- Encloses the valve gear of a small air-cooled engine and separates oil from the crankcase's breath.
- Datum: cylinder axis on the head's top face; x toward the carburettor, z up.
- Head: joint x −66 to 16, y ±48, with a 0.5 mm gasket; M6 threads at x −58 and 8, y ±40.
- Inside: valve gear at x −56 to 6, y ±25, up to z 41; two head bolts with Ø16 washers at −27/±33.5, 7 high.
- Breather valve: a plate, x −50.5 to 9, y ±24, seated at z 43 and held by M4 screws at −14/±19. Its reed opens upward at x −44.5 to −11, y ±8. A 1.2 mm hole in the plate at x 2, y 0 lets oil run back.
- Hose nipple: Ø6, pressed in along x at y 0, z 47.5; shoulder at x 13.2.
- The housing's roof is at z 98, and the cover must lift off beneath it.
- The head reaches an estimated 205 °C.
- 30,000 a year.

With the head at about 205 °C, I cast this cover in aluminium. A die casting gives the 2.5 mm walls and the breather's chamber in one shot; only the joint, the screw holes and the nipple's seat are machined.

- **Plan.** The dome is a cross. Two arms cover the head bolts at y ±33.5, and the free corners take the cover's own bolts on a 6 mm flange, outside the oil.
- **Height.** The cover is 56 mm high. To come off, its rim must rise over valve gear that reaches z 41, which brings its top to z 97. The roof is at 98, so 1 mm is left.
- **Breather.** A chamber 9.5 mm deep under the roof is closed from below by the reed's plate. Between reed and outlet stands a wall that leaves about 7 mm open at one end. The gas has to turn round it and drops oil there instead of carrying it into the hose.

Four low ribs run across the top.

The part in CadQuery (millimetres):

```python
"""Valve cover. The origin lies on the crankshaft's axis: the head's top face, the brief's z 0, is at z 178 here."""

import cadquery as cq

CAST_DRAFT = 1.5
ROOT_R = 0.8  # at the ribs' roots and the chamber's roof; twice this round the dome's foot
STOCK = 0.5
PITCH = {3: 0.5, 4: 0.7, 5: 0.8, 6: 1, 8: 1.25}
TAP_DRILL = {3: 2.5, 4: 3.3, 5: 4.2, 6: 5, 8: 6.8}
CLEAR = {3: 3.4, 3.5: 3.9, 4: 4.5, 4.2: 4.6, 5: 5.5, 6: 6.6, 8: 9}  # clearance hole for each screw
SIDES = (1, -1)
FAR = 300  # wider than the cover
GASKET_T = 0.5
HEAD_TOP = 178
ROCKER_BOX, ROCKER_BOX_TOP, ROCKER_BOX_WALL, ROCKER_BOX_FLANGE = (-66, -48, 16, 48), 233, 2.5, 6  # low enough to lift over the rockers inside the housing
ROCKER_BOX_BOLTS = [(x, s * 40) for x in (-58, 8) for s in SIDES]
BREATHER = (-48, -14, 6, 14)
BREATHER_Z = 221
BREATHER_OUTLET = (13.2, 0, 225.5)
BREATHER_SCREWS = [(-14, s * 19) for s in SIDES]


def level(z):
    return cq.Workplane("XY", origin=(0, 0, z))


def outline(corners, z):
    """A closed wire at height z through square corners (x, y, radius)."""
    spots, arcs = [cq.Vector(x, y, 0) for x, y, _ in corners], []
    for k, (here, corner) in enumerate(zip(spots, corners)):
        back, on = (spots[k - 1] - here).normalized(), (spots[(k + 1) % len(spots)] - here).normalized()
        start, end = here + back * corner[2], here + on * corner[2]
        arcs.append(((start.x, start.y), (end.x, end.y)))
    wire = level(z).moveTo(*arcs[-1][1])
    for start, end in arcs:
        wire = wire.lineTo(*start).tangentArcPoint(end, relative=False)
    return wire.close()


def oblong(u0, v0, u1, v1, r):
    return [(u0, v0, r), (u1, v0, r), (u1, v1, r), (u0, v1, r)]


def tub(corners, start, end, edge, draft):
    """A prism whose far edges are rounded."""
    return outline(corners, start).extrude(end - start, taper=draft).faces(">Z").edges().fillet(edge)


def rocker_dome(inset):
    """The valve cover's outline above its flange: a cross that leaves the corners to the bolts."""
    x0, _, x1, y = ROCKER_BOX
    half = [
        (x1 - 18 - inset, y - 1 - inset, 8 - inset),
        (x1 - 18 - inset, y - 17 - inset, 6 + inset),
        (x1 - 1 - inset, y - 17 - inset, 8 - inset),
    ]
    right = [(u, -v, r) for u, v, r in half] + half[::-1]
    return right + [(x0 + x1 - u, v, r) for u, v, r in right[::-1]]


def valve_cover_casting():
    face, roof = HEAD_TOP + GASKET_T - STOCK, ROCKER_BOX_TOP - ROCKER_BOX_WALL
    flange_top = face + STOCK + ROCKER_BOX_FLANGE
    x0, y0, x1, y1 = ROCKER_BOX

    body = outline(oblong(*ROCKER_BOX, 8), face).extrude(flange_top - face, taper=2)
    body = body.union(tub(rocker_dome(0), face, ROCKER_BOX_TOP, 3.5, CAST_DRAFT))
    dome_root = cq.selectors.BoxSelector(
        (x0 + 0.7, y0 + 0.7, flange_top - 0.1), (x1 - 0.7, y1 - 0.7, flange_top + 0.1), boundingbox=True
    )
    body = body.edges(dome_root).fillet(2 * ROOT_R)
    body = body.cut(tub(rocker_dome(ROCKER_BOX_WALL), face, roof, 1, CAST_DRAFT))

    # The breather's chamber, with a baffle between reed and outlet
    height = roof - BREATHER_Z
    chamber = oblong(BREATHER[0] - 2.5, BREATHER[1] - 2.5, BREATHER[2] + 6, BREATHER[3] + 2.5, 0.5)
    body = body.union(outline(chamber, BREATHER_Z).extrude(height, taper=-2))
    for at in BREATHER_SCREWS:
        body = body.union(level(BREATHER_Z).center(*at).circle(9 / 2).extrude(height, taper=-2))
    body = body.cut(tub(oblong(*BREATHER, 2), BREATHER_Z, roof, ROOT_R, 3))
    baffle_start, baffle_end = BREATHER[1] - 0.5, 6
    body = body.union(
        level(BREATHER_Z)
        .center(-6, (baffle_start + baffle_end) / 2)
        .slot2D(baffle_end - baffle_start + 2, 2, 90)
        .extrude(height, taper=-2)
    )

    for x in range(-40, 0, 10):
        rib = oblong(x - 2.5 / 2, -52 / 2, x + 2.5 / 2, 52 / 2, 1)
        body = body.union(outline(rib, ROCKER_BOX_TOP).extrude(1.5, taper=5))
    rib_roots = cq.selectors.BoxSelector(
        (-42, -27, ROCKER_BOX_TOP - 0.1), (-8, 27, ROCKER_BOX_TOP + 0.1), boundingbox=True
    )
    return body.edges(rib_roots).fillet(ROOT_R)


face, (x, *outlet) = HEAD_TOP + GASKET_T, BREATHER_OUTLET

result = (
    valve_cover_casting()
    .cut(cq.Workplane("XY").rect(FAR, FAR).extrude(face))
    .cut(level(face).pushPoints(ROCKER_BOX_BOLTS).circle(CLEAR[6] / 2).extrude(ROCKER_BOX_FLANGE))
    # Blind threads, drilled two pitches deeper
    .cut(level(BREATHER_Z).pushPoints(BREATHER_SCREWS).circle(4 / 2).extrude(8.5))
    .cut(level(BREATHER_Z).pushPoints(BREATHER_SCREWS).circle(TAP_DRILL[4] / 2).extrude(8.5 + 2 * PITCH[4]))
    .cut(cq.Workplane("YZ", origin=(x, *outlet)).circle(10 / 2).extrude(3))
    .cut(cq.Workplane("YZ", origin=(x, *outlet)).circle(6 / 2).extrude(BREATHER[2] - 2 - x))
)
```
